At its upper end, the robot's lamp mast must take a plate that holds the lamps, and an eye bolt by which a hoist lifts the whole 50 kg lamp section. Design the piece that closes the mast there. We build 100 a year.

The mast is aluminium tube, 80 mm outside, 3 mm wall, and will be cut to suit your piece. The plate on top is 3 mm thick. From the axis, with angles counted from the robot's left towards its rear, it has 5.5 mm holes on a 25 mm radius at 25°, 115°, 205° and 295°, and a 9 mm hole for the eye bolt on a 28 mm radius at 70°. The eye bolt is M8 with 13 mm of thread. Lamp and sensor wires rise through a bushing in the middle; below the plate it needs 22 mm across.

A push on the column's top brings in 150 N sideways.

Hoisting is the main load: 50 kg is about 490 N on one M8 thread. A laser-cut disc of 8 mm aluminium gives that thread a full diameter of length, and after the 3 mm plate the 13 mm bolt still passes right through it.

The disc is 78 mm across and sits on the end of the 80 mm tube. The 1 mm step all round is room for the weld bead, so nothing stands outside the mast.

The middle has a 28 mm bore for the wires and their bushing, which leaves 10 mm of metal beside the eye bolt's hole. Four M5 threads take the plate. All threads are tapped after welding, because heat would pull them out of true.

The model, in OpenSCAD:

```openscad
// Mast head.

$fn = 96;

MAST_D = 80;
MAST_HEAD_T = 8;
MAST_HEAD_BORE = 28;
EYE_ANGLE = 70;  // an eye bolt here hoists the whole lamp section
EYE_R = 28;
EYE_D = 8;
HEAD_SCREWS_R = 25;
HEAD_SCREW_D = 5;
eps = 0.01;

module ring(radius, count, start = 0) {
    for (k = [0 : count - 1])
        rotate([0, 0, start + 360 * k / count])
            translate([radius, 0, 0])
                children();
}

module hole(diameter, depth) {
    translate([0, 0, -eps])
        cylinder(d = diameter, h = depth + 2 * eps);
}

module mast_flange(outside, t, bore, screw_hole) {
    difference() {
        cylinder(d = outside, h = t);
        hole(bore, t);
        ring(HEAD_SCREWS_R, 4, EYE_ANGLE - 45)
            hole(screw_hole, t);
    }
}

difference() {
    mast_flange(MAST_D - 2, MAST_HEAD_T, MAST_HEAD_BORE, HEAD_SCREW_D);
    ring(EYE_R, 1, EYE_ANGLE)
        hole(EYE_D, MAST_HEAD_T);
}
```
